- Planet carrier and output shaft of a 6:1 gear stage: 228 Nm, 684 in an emergency stop, 250 rpm, in oil.
- z = 0: output-side face of the planets' washers; z toward the output.
- Three planets, 56.4 over the teeth and 28 wide, with a 1 mm washer on each face. They run on 20 mm pins, 40.5 off centre. The sun, 30.6 over the teeth, ends at z = 0; the ring's teeth leave 132.
- A cover plate, 128 in diameter, closes the far end with three M8 screws on a 106 circle, midway between the planets. It holds the pins' other ends in eyes 7 deep.
- Housing wall from z = 17. Two bearings 90 x 125 x 18 from z = 22, then a snap ring. Seal 85 x 130 x 12 at z = 68 to 80.
- Output: size 38 jaw coupling spider, 80 outside, legs 14 wide, jaws from z = 85 to 106.
- 200 a year.

One piece from pin seats to jaws has no joint that could slip at 684 Nm. It is turned from 42CrMo4 as a cup on a shaft, 128 in diameter, which clears the ring's teeth by 2 mm.

Three milled windows of 31 radius clear the planets by 2.8 mm and leave three posts for the plate's M8 screws. The posts are 30.4 long: planet, two washers and 0.4 of end float. Each pin carries 228 / (3 x 0.0405) = 1.9 kN. Its seat is 8 deep in a 15 mm disc, bored in the same set-up as the windows.

The bearings' seat is 90.01, against a 98 shoulder. The seal's track is smaller, 85, so the bearings pass over it. It is hardened and ground, with a cone that leads in the lip.

The shaft is hollow from the front, but a 27 mm wall stays solid and keeps the oil in. Four jaws are milled in its end.

The model, in CadQuery:

```python
"""Carrier."""

import math
import cadquery as cq

EDGE = 0.5  # chamfer on turned edges and at the mouths of tapped and reamed holes
LEAD_IN = 1  # chamfer on spigots, seats and shaft ends
BEARING_FIT = 0.01
SEAL_LEAD_L = 7  # a 20 degree cone that opens a seal's lip by 5
DRILL_POINT = 140

M8 = (8, 1.25)
M8_DRILL = 6.8
OUTPUT_BEARING = (90, 125, 18)
OUTPUT_SEAL = (85, 130, 12)
OUTPUT_CLIP = (87.4, 94.2, 2.5)  # snap ring SW 90: groove, outside, thickness
CLIP_PLAY = 0.15
NEEDLE_CAGE, THRUST_WASHER = (20, 28, 25), (20, 35, 1)
MODULE = 1.5
SUN_TEETH, PLANET_TEETH = 18, 36
PLANETS, PLANET_R, PLANET_W = 3, MODULE * (SUN_TEETH + PLANET_TEETH) / 2, 28
POST_L = PLANET_W + 2 * THRUST_WASHER[2] + 0.4  # leaves the planets their end float
OUTPUT_BEARING_AT, OUTPUT_SEAL_AT = 22, 68
OUTPUT_CLIP_AT = OUTPUT_BEARING_AT + 2 * OUTPUT_BEARING[2]
JAWS = 4
JAW_D = 80
JAW_BORE = 48
JAW_H = 21
SPIDER_LEG = 14
JAW_FLANK = 90 / JAWS  # degrees from the middle of a gap to each of its flanks
JAW_APEX = SPIDER_LEG / 2 / math.sin(math.radians(JAW_FLANK))  # where those flanks meet, behind the centre line
CARRIER_GAPS = 180 / JAWS
CARRIER_D = 128
CARRIER_DISC = 15
POST_BORE = 86
WINDOW_R = 31
SUN_ROOM = 36
SUN_ROOM_H = 3
CARRIER_JAWS_AT, CARRIER_HOLLOW_FROM = 85, 30
CARRIER_END = CARRIER_JAWS_AT + JAW_H
POST_CIRCLE = 106
CARRIER_TRACK_FROM, CARRIER_TRACK_TO = OUTPUT_SEAL_AT - 1.5, CARRIER_JAWS_AT - SEAL_LEAD_L  # the seal's track is smaller than the bearings' seat
PIN_SEAT_DEPTH = 8
POST_THREAD_DEPTH = 14


def point_length(d):
    return d / 2 / math.tan(math.radians(DRILL_POINT / 2))


def polar(circle, count, first=0):
    return [on_circle(circle, first + 360 * k / count) for k in range(count)]


def on_circle(circle, angle):
    return circle / 2 * math.cos(math.radians(angle)), circle / 2 * math.sin(math.radians(angle))


def turned(corners):
    """A solid turned about Z from its corners (r, z)."""
    return cq.Workplane("XZ").polyline(corners).close().revolve(360, (0, 0), (0, 1))


PLANETS_AT, POSTS_AT = polar(2 * PLANET_R, PLANETS), polar(POST_CIRCLE, PLANETS, 180 / PLANETS)

disc_r = CARRIER_D / 2
shoulder_r = OUTPUT_BEARING[0] / 2 + 4
bearing_r = (OUTPUT_BEARING[0] + BEARING_FIT) / 2
clip_r = OUTPUT_CLIP[0] / 2
clip_to = OUTPUT_CLIP_AT + OUTPUT_CLIP[2] + CLIP_PLAY
track_r = OUTPUT_SEAL[0] / 2
jaw_r = JAW_D / 2

outside = [
    (disc_r - EDGE, -POST_L),
    (disc_r, -POST_L + EDGE),
    (disc_r, CARRIER_DISC - EDGE),
    (disc_r - EDGE, CARRIER_DISC),
    (shoulder_r, CARRIER_DISC),
    (shoulder_r, OUTPUT_BEARING_AT - EDGE),
    (shoulder_r - EDGE, OUTPUT_BEARING_AT),
    (bearing_r, OUTPUT_BEARING_AT),
    (bearing_r, OUTPUT_CLIP_AT),
    (clip_r, OUTPUT_CLIP_AT),
    (clip_r, clip_to),
    (bearing_r, clip_to),
    (bearing_r, CARRIER_TRACK_FROM - EDGE),
    (bearing_r - EDGE, CARRIER_TRACK_FROM),
    (track_r, CARRIER_TRACK_FROM),
    (track_r, CARRIER_TRACK_TO),
    (jaw_r, CARRIER_JAWS_AT),
    (jaw_r, CARRIER_END - LEAD_IN),
    (jaw_r - LEAD_IN, CARRIER_END),
]
inside = [
    (POST_BORE / 2 + EDGE, -POST_L),
    (POST_BORE / 2, -POST_L + EDGE),
    (POST_BORE / 2, 0),
    (SUN_ROOM / 2, 0),
    (SUN_ROOM / 2, SUN_ROOM_H),
    (0, SUN_ROOM_H),
    (0, CARRIER_HOLLOW_FROM),
    (JAW_BORE / 2, CARRIER_HOLLOW_FROM),
    (JAW_BORE / 2, CARRIER_END),
]
carrier = turned(outside + inside[::-1])

# windows for the planets, which leave the posts between them
carrier = carrier.cut(cq.Workplane("XY").pushPoints(PLANETS_AT).circle(WINDOW_R).extrude(-POST_L))

# reamed seats for the planets' pins
pin_r = NEEDLE_CAGE[0] / 2
pin_seat = turned([(0, 0), (pin_r + EDGE, 0), (pin_r, EDGE), (pin_r, PIN_SEAT_DEPTH), (0, PIN_SEAT_DEPTH)])
for x, y in PLANETS_AT:
    carrier = carrier.cut(pin_seat.translate((x, y, 0)))

# tapped holes in the posts
thread_r, core = M8[0] / 2, M8_DRILL / 2
drilled_depth = POST_THREAD_DEPTH + 2 * M8[1]  # past the thread, for the tap's lead
post_thread = turned([
    (0, 0),
    (thread_r + EDGE, 0),
    (thread_r, EDGE),
    (thread_r, POST_THREAD_DEPTH),
    (core, POST_THREAD_DEPTH),
    (core, drilled_depth),
    (0, drilled_depth + point_length(M8_DRILL)),
])
for x, y in POSTS_AT:
    carrier = carrier.cut(post_thread.translate((x, y, -POST_L)))

# gaps between the coupling's jaws: each takes a jaw of the other half and two legs of the spider
flank_x, flank_y = on_circle(2 * JAW_D, JAW_FLANK)
jaw_gap = (
    cq.Workplane("XY", origin=(0, 0, CARRIER_JAWS_AT))
    .polyline([(-JAW_APEX, 0), (flank_x - JAW_APEX, -flank_y), (flank_x - JAW_APEX, flank_y)])
    .close()
    .extrude(JAW_H)
)
for k in range(JAWS):
    carrier = carrier.cut(jaw_gap.rotate((0, 0, 0), (0, 0, 1), CARRIER_GAPS + 360 * k / JAWS))

result = carrier
```
